This panel closes the rear end of an inspection robot's frame, a U-shaped channel of 2 mm steel. Inside, the channel is 302.8 mm wide with corners of 2 mm radius. Its floor's upper face lies 52 mm above the ground, and its sides start to bend outward at 266 mm. Measured from the centreline and the ground, the panel carries a charging block behind it, whose 64 x 144 mm recess is centred at 150 mm and must stay open, with four M4 threads 40 mm to each side and 60 mm above and below that centre. It also holds two switches with 22 mm necks, 84 mm to each side at 195 mm, and two M18 sensors 120 mm to each side at 150 mm. A jack under this end lifts half of the robot's 71 kg. Indoor use; 50 a year.

The panel must stiffen an open channel and hold five things in line. I make it from 2 mm DC01 sheet, like the channel, so that it can be welded in and powder coated with the frame. It stays flat. The welds along floor and sides hold its edges, so it needs no flanges.

The outline fills the channel: 302.8 mm wide, with 2 mm radii in the lower corners, and it stops at 266 mm, where the sides turn outward. Jacking puts about 350 N into it, in its own plane. Level with the window and the switches' holes 194 mm of width remain, and over 194 x 2 mm that is 0.9 MPa. A jack under the middle loads the 26 mm strip below the window harder: as a free beam over the window's 64 mm it takes 350 x 64 / 4 = 5600 N mm, and on 2 x 26² / 6 = 225 mm³ that is 25 MPa. DC01 bears 140 MPa before it yields.

One laser program cuts every opening, which places them truly to each other without a tool. The window is 64 x 144 mm with 6 mm corners. Round it are four 4.5 mm holes for the block's screws, with 5.75 mm of steel between hole and window. The switches get 22.5 mm holes and the sensors 18.3 mm.

The part in OpenSCAD (millimetres):

```openscad
// Rear wall, drawn lying flat: x runs from the centreline to the robot's right,
// y is the height above the ground, and z points rearward from the inner face.

$fn = 96;

ARM_Y = 110;
ARM_T = 40;
BUSH_FLANGE = 1;  // flange and play between a wheel's swing arm and the channel's side
ARM_FLOAT = 0.4;
STEEL_T = 2;
FLOOR_Z = 50;
DECK_Z = 270;
TUB_IN = ARM_Y + ARM_T + BUSH_FLANGE + ARM_FLOAT;
REAR_SONARS = [[-120, 150], [120, 150]];
SONAR_HOLE = 18.3;
DOCK_Z = 150;
DOCK_WINDOW = [64, 144];
DOCK_WINDOW_R = 6;
DOCK_SCREWS = [for (x = [-40, 40], y = [-60, 60]) [x, y]];
MAIN_SWITCH = [84, 195];
RELEASE_SWITCH = [-84, 195];
PANEL_HOLE = 22.5;
CLEAR_M4 = 4.5;


module drill(places, d) {
    for (p = places)
        translate(p) circle(d = d);
}


module rounded_rectangle(size, r) {
    offset(r = r)
        square([size.x - 2 * r, size.y - 2 * r], center = true);
}


// The lower corners are rounded, the upper ones are square.
module wall_outline() {
    bottom = FLOOR_Z + STEEL_T;
    top = DECK_Z - 2 * STEEL_T;
    hull() {
        for (side = [-1, 1])
            translate([side * (TUB_IN - STEEL_T), bottom + STEEL_T])
                circle(r = STEEL_T);
        translate([-TUB_IN, bottom + STEEL_T])
            square([2 * TUB_IN, top - bottom - STEEL_T]);
    }
}


module wall() {
    linear_extrude(height = STEEL_T)
        difference() {
            wall_outline();
            translate([0, DOCK_Z]) {
                rounded_rectangle(DOCK_WINDOW, DOCK_WINDOW_R);
                drill(DOCK_SCREWS, CLEAR_M4);
            }
            drill([MAIN_SWITCH, RELEASE_SWITCH], PANEL_HOLE);
            drill(REAR_SONARS, SONAR_HOLE);
        }
}

wall();
```
